- Keeps a chain idler in line on its pin, away from the plate that carries the pin.
- Datum: that plate's inner face.
- Pin: 19.94 mm diameter, with a shoulder at 40 mm that retains the idler.
- The idler's middle runs at 30 mm. Its bearing's inner ring is 19 mm wide and about 28 mm outside; only this ring may be touched.
- The pin passes through a 55 mm hole in a fixed wall. For chain tension it shifts up to 13 mm either way from the hole's centre.
- Side load: only the idler's drift. Dusty hall.
- Six per machine, 360 a year.

The space between plate and bearing ring is 30 - 9.5 = 20.5 mm. I saw the spacer 20 mm long. Together with the 19 mm ring it leaves 1 mm of end play before the pin's shoulder, so the parts slide on without fitting and the chain line stays within half a millimetre.

The wall's hole limits the outside. With the pin shifted 13 mm, 27.5 - 13 = 14.5 mm of radius remains. Steel pipe of 26.9 mm outside diameter needs 13.45 mm and clears by 1 mm.

Its 3.2 mm wall gives a nominal bore of 20.5 mm, 0.56 mm over the pin. As bought it may not slip on: a wall 10% too thick leaves 26.9 - 2 x 3.52 = 19.86 mm, and welded pipe has a seam inside. So drill each piece through at 20.5 mm before it is zinc plated. The pipe also stays within the inner ring's 28 mm, clear of the turning parts. Mild steel is enough, and zinc keeps rust off the pin.

CAD program (CadQuery, mm):

```python
"""Idler spacer."""

import cadquery as cq

IDLER_W = 19
IDLER_OUT = 30  # from a take-up plate to the middle of its idler
SPACER_D, SPACER_WALL = 26.9, 3.2  # pipe DN 20

result = (
    cq.Workplane("XY")
    .circle(SPACER_D / 2)
    .circle(SPACER_D / 2 - SPACER_WALL)
    .extrude(IDLER_OUT - IDLER_W / 2 - 0.5)
)
```
